This drawer holds a CR2032 cell, 20 x 3.2 mm, in a hand tool. A child must not get it out: opening has to take two movements at once, without a tool.

Datum: the cell's axis, and the steel arm under the drawer. The arm is at minus and the cell's can is plus, so they must not touch. The cell's underside sits at 1.2 mm.

- The housing's walls are 1.5 mm thick, with inner faces at y = ±11.5.
- The drawer leaves through the +y wall, by a notch 23 mm wide and 4.6 mm high.
- The -y wall has a notch from x = -1.7 to 4.1, 2.1 mm high.
- Guide ribs leave 23 mm between them near the +y wall.
- Contacts press on the cell with about 1.3 N downward and 0.8 N toward +y.

20,000 a year, opened perhaps once a year.

The two movements come from a tab in the small notch. It is 5 mm wide, and its square hook overlaps the notch's edge by 0.8 mm on the outside. The tab must be held aside by that much while it is pushed in. It sits on a tongue 1.8 mm wide and 1 mm thick, in line with the hook, so a pull on the drawer doesn't bend it free. A deft finger might join the moves, so this needs testing.

Two side arms, 1.1 mm thick, catch behind the +y wall with 1 mm barbs. Their 45° ramps give way when the drawer is pulled by its nail notch. Bending by 0.8 mm at 10.4 mm strains the root by 1.5 x 1.1 x 0.8 / 10.4² = 1.2%, which ABS stands for rare use.

The 1.2 mm floor keeps the can off the steel. The drawer is 22.6 mm wide, with 0.2 mm of play on each side. It is one injection moulding, tongue and arms included.

The model, in CadQuery:

```python
"""Battery tray."""

from math import radians, tan
import cadquery as cq

DRAFT = 1
BODY_W = 26
WALL = 1.5
CELL_D = 20
CELL_PLAY = 0.25
TRAY_W, TAB_W, TAB_OUT = 22.6, 5, 1.1
CELL_Z, TRAY_WALL, TRAY_H, FACE_T, FACE_H, TAB_H, TRAY_PLAY = 1.2, 1, 3.2, 1.1, 4.4, 1.9, 0.2
SIDE_START, SIDE_LEAD, CRADLE_W, SHOULDER_W, SLIT_W, NAIL_W, NAIL_Z = -6, 0.5, 12, 15, 1.4, 8, 2.6
ARM_T, ARM_ROOT, ARM_TIP, BARB, BARB_L, BARB_ANGLE = 1.1, 0, 11.3, 1, 2.4, 45
HOOK, HOOK_PLAY, TONGUE_W = 0.8, 0.15, 1.8  # against children, the tab frees the tray only if it is held aside while it is pushed
TONGUE_X = (HOOK - TAB_W) / 2
TONGUE_ROOT = 3

side, inner, face_y, pocket_r = TRAY_W / 2, TRAY_W / 2 - ARM_T, BODY_W / 2 - FACE_T, CELL_D / 2 + CELL_PLAY
crest, wall_y, hook_y = ARM_TIP - (BARB - 0.1) / tan(radians(BARB_ANGLE)), WALL - BODY_W / 2, -BODY_W / 2 - HOOK_PLAY
left, right, half = TONGUE_X - TONGUE_W / 2, TONGUE_X + TONGUE_W / 2, TAB_W / 2

# floor, slit beside the arms
slits = (
    cq.Workplane()
    .pushPoints([(s * side, ARM_ROOT + BODY_W / 2) for s in (-1, 1)])
    .rect(2 * (ARM_T + SLIT_W), BODY_W)
    .extrude(CELL_Z)
)
tray = (
    cq.Workplane(origin=(0, -CELL_PLAY, 0))
    .circle(side - 0.2)
    .extrude(CELL_Z)
    .union(
        cq.Workplane(origin=(0, SIDE_START, 0))
        .box(2 * inner, face_y + FACE_T / 2 - SIDE_START, CELL_Z, centered=(True, False, False))
    )
    .cut(slits)
)

# side walls with a lead-in, which run out into two sprung arms with ramped barbs
arm = (
    cq.Workplane()
    .polyline([
        (inner - SIDE_LEAD, SIDE_START), (side - SIDE_LEAD, SIDE_START), (side, SIDE_START + BARB_L),
        (side, ARM_TIP - BARB_L), (side + BARB, crest - 0.2), (side + BARB, crest),
        (side + 0.1, ARM_TIP), (inner, ARM_TIP), (inner, SIDE_START + BARB_L),
    ])
    .close()
    .extrude(TRAY_H)
)
tray = tray.union(arm).union(arm.mirror("YZ"))

# face, and the cradle behind the cell
lean = FACE_H * tan(radians(DRAFT / 2))
cradle = (
    cq.Workplane("XZ", origin=(0, -CELL_PLAY, 0))
    .polyline([
        (pocket_r, 0), (pocket_r + TRAY_WALL, 0),
        (pocket_r + TRAY_WALL - lean, FACE_H), (pocket_r + lean, FACE_H),
    ])
    .close()
    .revolve(360, (0, 0, 0), (0, 1, 0))
    .intersect(
        cq.Workplane(origin=(0, BODY_W / 2, 0)).rect(CRADLE_W, BODY_W).extrude(FACE_H, taper=DRAFT / 2)
    )
)
face = (
    cq.Workplane(origin=(0, face_y + FACE_T / 2, 0))
    .rect(TRAY_W, FACE_T)
    .extrude(FACE_H, taper=DRAFT / 2)
)
tray = tray.union(cradle).union(face)

# a nail hooks over the face here
tray = tray.cut(
    cq.Workplane(origin=(0, face_y + FACE_T / 2, NAIL_Z))
    .box(NAIL_W, 2 * TRAY_WALL, FACE_H, centered=(True, True, False))
)

# shoulders that stop the tray and draw the cell out
shoulders = (
    cq.Workplane(origin=(0, wall_y + 0.03, 0))
    .box(SHOULDER_W, -wall_y - 0.03, TAB_H, centered=(True, False, False))
    .cut(cq.Workplane(origin=(0, -CELL_PLAY, 0)).circle(pocket_r).extrude(TAB_H))
)
tray = tray.union(shoulders)

# room for the tongue
tray = tray.cut(
    cq.Workplane(origin=(left - SLIT_W, TONGUE_ROOT - BODY_W, 0))
    .box(half - left + 2 * SLIT_W, BODY_W, TAB_H, centered=False)
)

# the tongue lies in line with its hook, so that a pull doesn't bend it free
tongue = (
    cq.Workplane()
    .polyline([
        (left, TONGUE_ROOT), (left, wall_y + TRAY_PLAY), (half, wall_y + TRAY_PLAY),
        (half, wall_y + 1), (right, wall_y + 3), (right, TONGUE_ROOT),
    ])
    .close()
    .extrude(TRAY_WALL)
)

# tab, with the hook on its left
tab = (
    cq.Workplane()
    .polyline([
        (HOOK + TRAY_PLAY - half, wall_y + 1), (HOOK + TRAY_PLAY - half, hook_y), (-half, hook_y),
        (-half, hook_y - 0.2), (HOOK - half, -BODY_W / 2 - TAB_OUT),
        (half - HOOK, -BODY_W / 2 - TAB_OUT), (half, hook_y - 0.2), (half, wall_y + 1),
    ])
    .close()
    .extrude(TAB_H)
)

result = tray.union(tongue).union(tab)
```
